The winding of a servo motor needs insulating where it turns over the ends of the stator stack. 12,000 pieces a year, one for each end.

- Stack: 78 mm bore and twelve teeth 10.5 mm wide, between radii of 41.2 and 51.5 mm. Paper slot liners stand 2 mm out of it.
- Coils of 0.6 mm wire are wound tightly over the part; their heads are 4.5 mm thick.
- At the rear end only, 24 terminal pins of 1 mm stand 52.9 mm out along each tooth and 10.4 mm to either side. Coil ends are wound round them.
- A ring board, 83 to 114 mm in diameter, lies 8 mm above the stack. It has 2 mm locating holes at 0, 180 and 270 degrees, at a radius of 52.9 mm.
- Three 2 mm leads, 5.4 mm apart, pass forward under the board at 90 degrees, 53.2 mm out.
- Housing bore: 116 mm. Winding temperature: up to 140 °C.

Both ends use the same moulding; the front one simply leaves its pin holes empty, which saves a second mould. PBT-GF30 V0 insulates, resists flame and stays stiff at winding temperature.

Twelve saddles 3 mm high cover the teeth. They are 10.4 mm wide, so they drop between the liners, and their upper edges are rounded by 1 mm for the wire. Inner and outer cheeks hold the coils in. They are 8 mm high, 0.5 mm above the coil heads, and the outer one carries the board. The bore is 78.4 mm, so nothing stands into the rotor's way.

Studs 5.5 mm high hold the terminals in holes 3 mm deep, and the rim is notched round them for the wire. Three pegs of 1.8 mm let the board go on at one angle only. Slots 2.1 mm wide bed the leads. Everything rises from the face on the stack without undercuts, so the mould needs no slides.

The model, in build123d:

```python
"""End insulator. z = 0 lies on the end of the stack; it is located between the cuffs of the slot liners."""

import math
from build123d import *

STATOR_BORE = 78
TEETH, TOOTH_W, TOOTH_TIP, TOOTH_ROOT = 12, 10.5, 41.2, 51.5
MOUTH_W = 2.4
MOUTH_TO = 40.4
CUFF = 2
SADDLE_H, CHEEK_H, CHEEK_T, CHEEK_BORE, CHEEK_PLAY = 3, 8, 1.6, 78.4, 0.05  # end insulator
TERMINAL_D = 1
TERMINAL_IN = 3
TERMINAL_X = 52.9
TERMINAL_Y = 10.4
TERMINAL_GRIP = 0.01  # on the shank; its knurl cuts further into the stud
STUD_W, STUD_H, STUD_OUT = 3, 5.5, 54.4  # the insulator's studs that carry the terminals
PEG_D = 1.8
PEG_H = 3.4
PEG_ANGLES = (0, 180, 270)
LEAD_Y = 53.2
LEAD_PITCH = 5.4
COMB_W, COMB_Z = 2.1, 3.5  # slots in the insulator that the leads are bedded in


def lean(height, degrees):
    """What a wall with this draft moves in over this height."""
    return height * math.tan(math.radians(degrees))


def polar(radius, degrees):
    return radius * math.cos(math.radians(degrees)), radius * math.sin(math.radians(degrees))


def turned(x, y, degrees):
    return polar(math.hypot(x, y), math.degrees(math.atan2(y, x)) + degrees)


def rounded(corners):
    """Each corner as the points where its edges end: one if it is sharp, or the start, middle and end of its arc."""
    spots = []
    for before, corner, after in zip(corners[-1:] + corners[:-1], corners, corners[1:] + corners[:1]):
        here = Vector(corner[:2])
        if len(corner) == 2:
            spots.append([here])
            continue
        a, b = (Vector(before[:2]) - here).normalized(), (Vector(after[:2]) - here).normalized()
        half, r = math.acos(a.dot(b)) / 2, corner[2]
        spots.append([here + a * (r / math.tan(half)), here + (a + b).normalized() * (r / math.sin(half) - r), here + b * (r / math.tan(half))])
    return spots


def outline(corners, plane=Plane.XZ):
    """A face through corners (a, b); a third number rounds that corner."""
    spots = rounded(corners)
    lines = [Edge.make_line(a[-1], b[0]) for a, b in zip(spots, spots[1:] + spots[:1])]
    arcs = [Edge.make_three_point_arc(*spot) for spot in spots if len(spot) == 3]
    with BuildSketch(plane) as sketch:
        make_face(lines + arcs)
    return sketch.sketch


UP = (Align.CENTER, Align.CENTER, Align.MIN)
DOWN = (Align.CENTER, Align.CENTER, Align.MAX)
LEAD_HOLES = [(k * LEAD_PITCH, LEAD_Y) for k in (-1, 0, 1)]
TOOTH_ANGLES = [360 * k / TEETH for k in range(TEETH)]
TERMINALS = [turned(TERMINAL_X, y, turn) for turn in TOOTH_ANGLES for y in (TERMINAL_Y, -TERMINAL_Y)]
PEGS = [polar(TERMINAL_X, turn) for turn in PEG_ANGLES]


def slot_corners(turn):
    """The slot that follows the tooth at this angle, from inside the bore round its two flanks."""
    half = 180 / TEETH
    at = lambda x, y, angle, *r: (*turned(x, y, turn + angle), *r)
    flank = lambda s: [at(STATOR_BORE / 2 - 2, -s * MOUTH_W / 2, half), at(MOUTH_TO, -s * MOUTH_W / 2, half),
                       at(TOOTH_TIP, s * TOOTH_W / 2, half - s * half, 0.5), at(TOOTH_ROOT, s * TOOTH_W / 2, half - s * half, 0.5)]
    return [*flank(1), at(TOOTH_ROOT, lean(TOOTH_ROOT, half), 0), *reversed(flank(-1))]


def sunk(sketch, top, depth, draft):
    """A pocket of this outline that narrows from its top downward."""
    with BuildPart() as pocket:
        extrude(sketch, amount=depth, taper=draft)
        mirror(about=Plane.XY.offset(top / 2), mode=Mode.REPLACE)
    return pocket.part


def outer_cheek(inside, studs):
    """The insulator's twelve-sided rim, notched for the wire round each terminal and for the phase leads."""
    with BuildSketch() as room:
        RegularPolygon(inside + lean(CHEEK_H, 0.75), TEETH, major_radius=False, rotation=180 / TEETH)
    with BuildSketch() as notches:
        with Locations(*studs):
            Rectangle(2 * STUD_W, STUD_W + 0.5)
    with BuildSketch() as comb:
        with Locations(*LEAD_HOLES):
            Rectangle(COMB_W + 2 * lean(CHEEK_H - COMB_Z, 1), 3 * CHEEK_T)
    with BuildPart() as cheek:
        with BuildSketch() as rim:
            RegularPolygon(inside + CHEEK_T, TEETH, major_radius=False, rotation=180 / TEETH)
            fillet(rim.vertices(), 2 * CHEEK_T)
        extrude(amount=CHEEK_H, taper=0.75)
        for sketch, floor, draft in ((room, 0, 0.75), (notches, STUD_H, 1), (comb, COMB_Z, 1)):
            add(sunk(sketch.sketch, CHEEK_H, CHEEK_H - floor, draft), mode=Mode.SUBTRACT)
    return cheek.part


inner, outer = TOOTH_TIP - CHEEK_PLAY, TOOTH_ROOT + CHEEK_PLAY
studs = [Rot(0, 0, turn) * Pos(TERMINAL_X, y) for turn in TOOTH_ANGLES for y in (TERMINAL_Y, -TERMINAL_Y)]
with BuildPart() as insulator:
    with PolarLocations((inner + outer) / 2, TEETH):
        Box(outer - inner + 1, TOOTH_W - 2 * CHEEK_PLAY, SADDLE_H, align=UP)
    fillet(insulator.edges().group_by(Axis.Z)[-1].filter_by(lambda edge: edge.length > outer - inner + 0.5), SADDLE_H - CUFF)
    with BuildSketch() as cheeks:
        RegularPolygon(inner, TEETH, major_radius=False, rotation=180 / TEETH)
        Circle(CHEEK_BORE / 2, mode=Mode.SUBTRACT)
        with PolarLocations(0, TEETH):
            add(outline(slot_corners(0), Plane.XY), mode=Mode.SUBTRACT)
    for cheek in cheeks.faces():
        extrude(cheek, amount=CHEEK_H, dir=(0, 0, 1), taper=0.75)
    add(outer_cheek(outer, studs))
    for places, height in ((studs, STUD_H), ([Rot(0, 0, turn) * Pos(TERMINAL_X, 0) for turn in PEG_ANGLES], CHEEK_H)):
        with BuildSketch():
            with Locations(*[place * Pos(STUD_OUT - TERMINAL_X, 0) for place in places]):
                Rectangle(STUD_OUT - outer - 0.3, STUD_W, align=(Align.MAX, Align.CENTER))
        extrude(amount=height, taper=0.75)
    with Locations(*[(x, y, STUD_H) for x, y in TERMINALS]):
        Cylinder((TERMINAL_D - TERMINAL_GRIP) / 2, TERMINAL_IN, align=DOWN, mode=Mode.SUBTRACT)
    with Locations(*[(x, y, CHEEK_H) for x, y in PEGS]):
        Cone(PEG_D / 2, PEG_D / 2 - 0.05, PEG_H, align=UP)
    chamfer(insulator.edges().group_by(Axis.Z)[-1], 0.4)

result = insulator.part
```
